Hang a downward-looking camera behind a drone's cargo box. The camera weighs 280 g and must not shake; allow for 10 g shocks. Datum: belly surface on the centre line; y runs rearward from the aircraft's centre.

- Belly: flat to y 238; the tail above it ends at y 250. M4 screws come down through it at x ±60, y 64 and 196. One person drives them from above, with no hand free to hold nuts below.
- Cargo box: 354 mm wide, top 36 mm below the belly, back face at y 250. It leaves forward.
- Camera: 260 × 38 × 40 mm, front face at y 300, centre 61 mm below the belly, with M4 threads at x ±81, 11 mm above and below its centre.
- Its lead enters the belly at x −32, y 186.

It works outdoors in rain. One per aircraft, so 100 a year.

The camera hangs out behind its last screws, so stiffness matters most. I fold a channel from 2 mm 5052-H32 sheet, which bends without cracking at a 2 mm inside radius and needs no tool of its own.

The channel is 140 mm wide. Its cheeks deepen from 12 mm at the front to 31 mm at the rear screws, 5 mm above the box. Behind the box they drop to 81 mm, and their ends bend outward as tabs for the camera's four screws.

At 10 g the camera pulls with 27.5 N, 123 mm behind the rear screws: 3.4 N·m. Two cheeks of 2 × 31 mm offer 641 mm³, so the stress is about 5 MPa.

The top is cut away between two 18 mm flanges, which saves weight and lets the lead through. Behind the rear screws a braced bridge keeps the cheeks from leaning. The belly's screws enter clinch nuts pressed into 5.4 mm holes, so nobody has to hold a nut.

The part in build123d (millimetres):

```python
"""Camera bracket. A channel under the tail. Its cheeks reach down behind the box, and their ends are bent out for the camera."""

import math
from build123d import *

BELLY_Z = -71
WINDOW_R = 8
BRACE_W = 9
CAMERA, CAMERA_Z, CAMERA_SCREW_PITCH = (260, 38, 40), -132, (162, 22)
TAIL_W, TAIL_T, TAIL_FROM, TAIL_TO, TAIL_FLANGE_W, TAIL_SCREW_X, TAIL_SCREW_Y = 140, 2, 56, 300, 18, 60, (64, 196)  # stiff enough to be tumbled
TAIL_CHEEK, TAIL_TAB_W, TAIL_TAB_R = [(TAIL_FROM, 12), (196, 31), (258, 31), (284, 81)], 19, 3  # along a cheek, and its depth there
M4_CLEAR = 4.5
CLINCH_NUT = (5.4, 0.9, 7.9, 2)
DOWN = (Align.CENTER, Align.CENTER, Align.MAX)
SIDES = (1, -1)


def grid(pitch_x, pitch_y, x=0, y=0):
    return [(x + i * pitch_x / 2, y + j * pitch_y / 2) for i in SIDES for j in SIDES]


def cut_windows(windows, radius=WINDOW_R):
    """Rounded windows, cut from the open sketch; a brace parts one into two triangles."""
    for left, right, low, high, *brace in windows:
        width, height = right - left, high - low
        with BuildSketch(mode=Mode.PRIVATE) as window:
            Rectangle(width, height)
            for way in brace:
                Rectangle(width + height, BRACE_W, rotation=way * math.degrees(math.atan2(height, width)), mode=Mode.SUBTRACT)
            fillet(window.vertices(), radius / 2 if brace else min(radius, width / 3, height / 3))
        add(Pos((left + right) / 2, (low + high) / 2) * window.sketch, mode=Mode.SUBTRACT)


def bore(places, d, depth, above=0):
    """Holes that run down from each place, cut from the open part."""
    with Locations(*(place * Pos(0, 0, above) for place in places)):
        Cylinder(d / 2, depth + above, align=DOWN, mode=Mode.SUBTRACT)


def facing(point, normal):
    return Location(Plane(point, z_dir=normal))


TAIL_SCREWS = [(s * TAIL_SCREW_X, y) for y in TAIL_SCREW_Y for s in SIDES]
TAIL_BEND = 2 * TAIL_T  # outer radius
CAMERA_SCREWS = grid(*CAMERA_SCREW_PITCH)


def tail_top():
    """The camera bracket's top, as far as its bends: two flanges, and a braced bridge behind the rear screws."""
    half, inner = TAIL_W / 2 - TAIL_BEND, TAIL_W / 2 - TAIL_FLANGE_W
    with BuildSketch() as top:
        with Locations((0, TAIL_FROM)):
            Rectangle(2 * half, TAIL_TO - TAIL_BEND - TAIL_FROM, align=(Align.CENTER, Align.MIN))
        cut_windows([(-inner, inner, 0, TAIL_SCREW_Y[1] + TAIL_FLANGE_W), (-inner, inner, TAIL_SCREW_Y[1] + TAIL_FLANGE_W + BRACE_W, TAIL_TO - TAIL_BEND - BRACE_W, 1)])
    return top.sketch


def tail_cheek():
    """Side view of a cheek between its bends: along the aircraft, and down."""
    end, depth = TAIL_TO - TAIL_BEND, TAIL_CHEEK[-1][1]
    with BuildSketch() as cheek:
        Polygon((end, -TAIL_BEND), (TAIL_FROM, -TAIL_BEND), *((y, -drop) for y, drop in TAIL_CHEEK), (end, -depth), align=None)
        fillet(cheek.vertices().filter_by(lambda v: TAIL_FROM < v.X < end), WINDOW_R)
    return cheek.sketch


half, end, depth = TAIL_W / 2, TAIL_TO - TAIL_BEND, TAIL_CHEEK[-1][1]

def bend(x, y, turn):
    with Locations((x, y)):
        Circle(TAIL_BEND)
        Circle(TAIL_T, mode=Mode.SUBTRACT)
        Rectangle(TAIL_BEND, TAIL_BEND, rotation=turn, align=Align.MIN, mode=Mode.INTERSECT)

with BuildPart() as bracket:
    with BuildSketch(Plane.XZ.offset(-end)):
        bend(half - TAIL_BEND, -TAIL_BEND, 0)
    extrude(amount=end - TAIL_FROM)
    extrude(Plane.YZ.offset(half - TAIL_T) * tail_cheek(), TAIL_T, dir=(1, 0, 0))
    with BuildSketch(Plane.XY.offset(-depth)):
        bend(half + TAIL_T, end, 90)
        with Locations((half + TAIL_T, TAIL_TO)):
            Rectangle(TAIL_TAB_W - TAIL_T, TAIL_T, align=(Align.MIN, Align.MAX))
    extrude(amount=CAMERA[2])
    fillet(bracket.edges().filter_by(Axis.Y).group_by(Axis.X)[-1], TAIL_TAB_R)
    mirror(about=Plane.YZ)
    extrude(tail_top(), -TAIL_T)
    bore([Pos(*p) for p in TAIL_SCREWS], CLINCH_NUT[0], TAIL_T)
    bore([facing((x, TAIL_TO, CAMERA_Z - BELLY_Z + z), (0, 1, 0)) for x, z in CAMERA_SCREWS], M4_CLEAR, TAIL_T)

result = bracket.part
```
